The seat of a garden swing rests near each end of a powder-coated steel rod, 14 mm in diameter, and this piece keeps metal from knocking and rubbing on metal there. Measured from the rod's middle, a 25 mm seat tube crosses above it at 787 mm with its underside 11 mm above the rod's axis, the seat's 0.5 mm cloth hangs level with that underside from 770 mm inward, and a steel clamp, welded to the tube, straddles the bare rod from 800 mm outward, the top of its notch touching the rod. Each piece carries about 1.1 kN from the tube, must stay put on the rod when the seat is lifted off and dropped back, and sees rain and sun; 40,000 a year are needed.

The piece needs to be soft, grip a rod and take knocks, so it is a plain sleeve of TPE, injection moulded.

The outside diameter is 21 mm. This reaches 10.5 mm up from the rod's axis and leaves 0.5 mm for the cloth, which ends 5 mm short of the tube; under the tube itself the 0.5 mm stays open until the clamp's notch is cut deeper, as asked below; then it closes as the seat settles, and the cloth beside it gives way by as much. The bore is 13.6 mm, smaller than the coated rod, so the sleeve stretches on and holds without glue or a screw.

It is 94 mm long. With its outer end at 792 mm it lies under the tube and still clears the clamp by 8 mm. The remaining length runs inward under the cloth, which then rests on soft plastic instead of the rod.

Nine rounded ribs, 0.8 mm high, shape the outside. The wall stays between 2.9 and 3.7 mm, even enough to mould without sink marks. The bore is formed by two cores that meet in the middle, so each has only 47 mm to draw.

As drawn, the sleeve does not carry the tube: with the top of its notch touching the rod, the clamp holds the tube 0.5 mm above the sleeve and takes the 1.1 kN itself, steel on steel. The clamp's designer is therefore asked to cut the notch 3 mm deeper, to 10 mm above the rod's axis, and this must be done before the sleeve is made. The tube then settles 0.5 mm onto the sleeve, which may squash by the other 2.5 mm before the clamp touches; the grade of TPE has still to be tried for this under 1.1 kN.

The part in CadQuery (millimetres):

```python
"""Ribbed sleeve. Z runs outward along the rod's axis, from the sleeve's inner end, 698 mm from the rod's middle."""

import cadquery as cq

CROSS_D = 14
SLEEVE_D = 21
SLEEVE_L = 94
SLEEVE_RIBS = 9
SLEEVE_RIB = 0.8
SLEEVE_GRIP = 0.2

pitch, r, bore = SLEEVE_L / SLEEVE_RIBS, SLEEVE_D / 2, CROSS_D / 2 - SLEEVE_GRIP

profile = cq.Workplane("XZ").moveTo(bore, 0).lineTo(r - SLEEVE_RIB, 0)
for k in range(SLEEVE_RIBS):
    profile = profile.threePointArc((r, (k + 0.5) * pitch), (r - SLEEVE_RIB, (k + 1) * pitch))
sleeve = profile.lineTo(bore, SLEEVE_L).close().revolve(360, (0, 0), (0, 1))

result = sleeve
```
